- A robot claw's base plate is held on the wrist's horn by one screw above the roll axis. This part adds the second screw, below the axis, so that the claw can't turn about the first.
- Datum: the horn's face and the roll axis.
- Horn: 20 mm disc, M3 thread 7 mm below the axis. The head of its centre screw is 5.5 mm across and 2 mm high.
- Plate: its flat underside lies level with the axis. It has two M3 clearance holes 8 mm ahead of the horn's face, 5.5 mm to each side; nuts go on from below.
- The claw's servo case begins 15.1 mm ahead of the horn's face.
- The roll servo can stall at 1.08 N m, which is 77 N on each of the horn's two screws.
- One per arm, 5,000 a year.

The part has to turn a horizontal face into a vertical one, so it is a small folded angle, stamped from 2 mm 5052-H32.

Its foot lies under the plate and ends 12.5 mm from the horn, 2.6 mm short of the servo. The two M3 nuts below it begin 0.8 mm beyond the end of the 2 mm inside bend, so they sit flat.

The lip goes down 11.5 mm against the horn and has one 3.2 mm hole, 7 mm below the axis. At 20 mm it is as wide as the horn, and its lower corners are rounded to 8 mm to follow the disc. A notch 6.5 mm wide at the bend clears the head of the centre screw, which can stay in place while the claw is fitted.

The model, in build123d:

```python
"""Wrist flange."""

from build123d import *

SHEET = 2
BEND_R = 2  # inside; the least that 5052-H32 bears
OUTER_R = BEND_R + SHEET
BOLT_D = 3.2
BOLT_R = 7
LIP_W, LIP_H, LIP_R = 20, 11.5, 8
NOTCH_W = 6.5  # room for the wrist horn's centre screw
FLANGE_L, FLANGE_BOLT_X, FLANGE_BOLT_Y = 12.5, 8, 5.5
PLATE_CORNER = 3


def hole_sketch(holes):
    with BuildSketch() as sketch:
        for x, y, d in holes:
            with Locations((x, y)):
                Circle(d / 2)
    return sketch.sketch


def bent_section(*corners):
    """Section of a folded sheet, from the corners of its middle line."""
    with BuildSketch() as sketch:
        with BuildLine():
            FilletPolyline(*corners, radius=BEND_R + SHEET / 2)
        trace(line_width=SHEET)
    return sketch.sketch.clean()


def lip(side):
    """The end that is bent up (1) or down (-1) against the wrist horn, with half the horn's round."""
    with BuildPart() as part:
        with BuildSketch(Plane.XZ):
            add(bent_section((OUTER_R + 1, side * SHEET / 2), (SHEET / 2, side * SHEET / 2), (SHEET / 2, side * (LIP_H + 1))))
        extrude(amount=LIP_W, both=True)
        with BuildSketch(Plane.YZ) as face:
            Rectangle(LIP_W, 2 * LIP_H)
            fillet(face.vertices(), LIP_R)
        extrude(amount=OUTER_R + 1, mode=Mode.INTERSECT)
        with BuildSketch(Plane.YZ):
            with Locations((0, side * BOLT_R)):
                Circle(BOLT_D / 2)
            Rectangle(NOTCH_W, 2 * OUTER_R)
        extrude(amount=OUTER_R, mode=Mode.SUBTRACT)
    return part.part


FLANGE_HOLES = [(FLANGE_BOLT_X, y, BOLT_D) for y in (-FLANGE_BOLT_Y, FLANGE_BOLT_Y)]


def flange_face(start):
    with BuildSketch() as face:
        with Locations((start, 0)):
            Rectangle(FLANGE_L - start, LIP_W, align=(Align.MIN, Align.CENTER))
        fillet(face.vertices().group_by(Axis.X)[-1], PLATE_CORNER)
        add(hole_sketch(FLANGE_HOLES), mode=Mode.SUBTRACT)
    return face.sketch


with BuildPart() as flange:
    extrude(flange_face(OUTER_R), -SHEET)
    add(lip(-1))

result = flange.part
```
